A hand knob, 35 mm across with a 12 mm hub face, locks the tilt of a foot rest by pulling on an M6 bolt that runs in a 6.4 mm slot of a steel disc, and the clamping force of about 700 N has to get from knob to disc; 2,000 a year. From the disc's outer face, a 14 mm tube stands in the way, its far side 17 mm out. As the foot tilts, the bolt swings on a 21 mm radius about a point on the tube's axis, 12 mm short of its plugged end, whose edge is bevelled by 1 mm along and 2 mm across; the path runs from 9 mm beyond that end to 16.5 mm beside the axis, and fingers need room to turn the knob over the tube.

The knob is wider than the space beside the tube, so it has to work above it. A plain sleeve on the bolt, 30 mm long, lifts the knob 13 mm clear of the tube's far side, enough for fingertips.

The outside diameter is 13 mm. That carries the whole 12 mm hub face and bridges the 6.4 mm slot with over 3 mm on each side. It also clears the tube all along the bolt's path: by 16.5 - 7 - 6.5 = 3 mm beside it, by 9 - 6.5 = 2.5 mm past its end, and by about 1.5 mm at the bevelled edge between.

The 6.6 mm bore slides freely on the M6 bolt. At 700 N the sleeve's 98 mm² carry 7 MPa, so strength doesn't decide anything. It is turned and drilled from S235 bar and chromed, with a 0.5 mm chamfer at the knob's end.

The part in OpenSCAD (millimetres):

```openscad
// Clamp sleeve.

$fn = 96;

clamp_sleeve = [13, 30];  // outer diameter, length
bore_r = 3.3;
chamfer = 0.5;

clamp_tube = [
    [bore_r, 0],
    [clamp_sleeve[0] / 2, 0],
    [clamp_sleeve[0] / 2, clamp_sleeve[1] - chamfer],
    [clamp_sleeve[0] / 2 - chamfer, clamp_sleeve[1]],
    [bore_r, clamp_sleeve[1]]
];

// A solid of revolution about Z from (radius, z) corners.
module turned(profile) {
    rotate_extrude()
        polygon(profile);
}

turned(clamp_tube);
```
